Inside a robot's wrist, a small motor drives a reducer some way below it. Design the shaft between them. Distances run down from the motor's mounting face.

- Motor shaft: plain, 8 mm in diameter, tip at 25 mm. A 12 mm collar ends at 6 mm.
- Ball bearing 8 × 22 × 7: from 118.9 to 125.9 mm. It floats in its housing, so the motor locates the shaft.
- Below it come a 2 mm spacer ring and the reducer's input hub, from 127.9 to 147.4 mm, bore 8 mm, with a 3 × 3 × 14 mm key centred at 137.5 mm. An end washer and an M3 screw hold the stack.
- From 113 mm down to the bearing the shaft passes a 19 mm hole.
- Peak torque 0.48 N m, reversing; up to 4,800 rpm.
- 400 a year.

At 0.48 N m the thinnest part, 8 mm less the keyway, sees only about 10 MPa. Straight running matters more than strength, so shaft and coupling are one piece of 42CrMo4, turned on centres, with no further joint to run out.

The top is a 17 mm sleeve with a reamed 8 mm bore, 21 mm deep, which takes 19 mm of the motor's shaft. Two M4 set screws at 90° grip it. The peak torque is only 120 N at that radius.

Below the sleeve the shaft is 11 mm, which passes the 19 mm hole and leaves a shoulder at 118.9 mm for the bearing. The last 28 mm are 8 mm in diameter. The stack on them is 28.5 mm long, so the end screw clamps bearing, spacer and hub against the shoulder and not the shaft's own end. A closed keyway 1.8 mm deep holds the key.

The part in CadQuery (millimetres):

```python
"""Twist shaft. z runs up toward the motor, whose mounting face is at z = 139."""

import cadquery as cq

LEAD_IN = 0.5
PITCH = {3: 0.5}

# AC servo motor
SERVO_SHAFT, SERVO_SHAFT_LENGTH = 8, 25
COLLAR = 6  # the motor shaft's shoulder stands so far out of the flange face

# Strain wave component set: the circular spline stands on z = 0, the cup hangs below, the motor comes from above.
CUP_WIDTH, CUP_HUB_RISE = 6.5, 4.6
MOTOR_Z = CUP_WIDTH + CUP_HUB_RISE + COLLAR

WRIST_Z = (-45, 52)
TWIST_SPLINE_Z = -87
SHAFT_BEARING_WIDTH = 7
WRIST_FLOOR = TWIST_SPLINE_Z + CUP_WIDTH
SHAFT_BEARING_Z = WRIST_FLOOR + CUP_HUB_RISE + 2
SHAFT_END = MOTOR_Z - SERVO_SHAFT_LENGTH
SHAFT_SHOULDER = SHAFT_BEARING_Z + SHAFT_BEARING_WIDTH - TWIST_SPLINE_Z
COUPLING_TOP = WRIST_Z[1] - COLLAR - TWIST_SPLINE_Z
COUPLING_D, SHAFT_KEY, SHAFT_KEY_Z = 17, (3, 3, 14), 1.5  # form A of DIN 6885; 3 wide, as on the 8 mm servo shafts that the reducer's hub is bored for
KEY_DEPTH = 1.8
END_SCREW, END_DEPTH = 3, 7
SET_SCREW, SET_Z = 4, COUPLING_TOP - 9

# The turned section, (radius, z), with a chamfer on each square outside corner
r, coupling_r = SERVO_SHAFT / 2, COUPLING_D / 2
TWIST_SHAFT_STEPS = [
    (0, SHAFT_END),
    (r - LEAD_IN, SHAFT_END),
    (r, SHAFT_END + LEAD_IN),
    (r, SHAFT_SHOULDER),
    (5.5 - LEAD_IN, SHAFT_SHOULDER),
    (5.5, SHAFT_SHOULDER + LEAD_IN),
    (5.5, COUPLING_TOP - 28),
    (coupling_r, COUPLING_TOP - 25),
    (coupling_r, COUPLING_TOP - LEAD_IN),
    (coupling_r - LEAD_IN, COUPLING_TOP),
    (r + LEAD_IN, COUPLING_TOP),
    (r, COUPLING_TOP - LEAD_IN),
    (r, COUPLING_TOP - 21),
    (0, COUPLING_TOP - 23.4),
]
shaft = cq.Workplane("XZ").polyline(TWIST_SHAFT_STEPS).close().revolve(360, (0, 0, 0), (0, 1, 0))

# Tapped hole in the lower end, with the tap drill's run-on and cone
core = END_SCREW - PITCH[END_SCREW]
run_on = END_DEPTH + 2 * PITCH[END_SCREW]
end_thread = (
    cq.Workplane("XZ", origin=(0, 0, SHAFT_END))
    .polyline([
        (0, -1),
        (END_SCREW / 2, -1),
        (END_SCREW / 2, END_DEPTH),
        (core / 2, END_DEPTH),
        (core / 2, run_on),
        (0, run_on + 0.18 * core),
    ])
    .close()
    .revolve(360, (0, 0, 0), (0, 1, 0))
)

# Keyway
keyway = (
    cq.Workplane("XY")
    .box(SHAFT_KEY[0], KEY_DEPTH, SHAFT_KEY[2])
    .edges("|Y")
    .fillet(1.49)
    .translate((0, r - KEY_DEPTH / 2, SHAFT_KEY_Z))
)

# Set screws of the coupling, from +X and +Y into its bore
set_start = r - 0.5
set_length = coupling_r + 1 - set_start
set_x = cq.Workplane("YZ", origin=(set_start, 0, SET_Z)).circle(SET_SCREW / 2).extrude(set_length)
set_y = cq.Workplane("XZ", origin=(0, set_start, SET_Z)).circle(SET_SCREW / 2).extrude(-set_length)

result = shaft.cut(end_thread).cut(keyway).cut(set_x).cut(set_y)
```
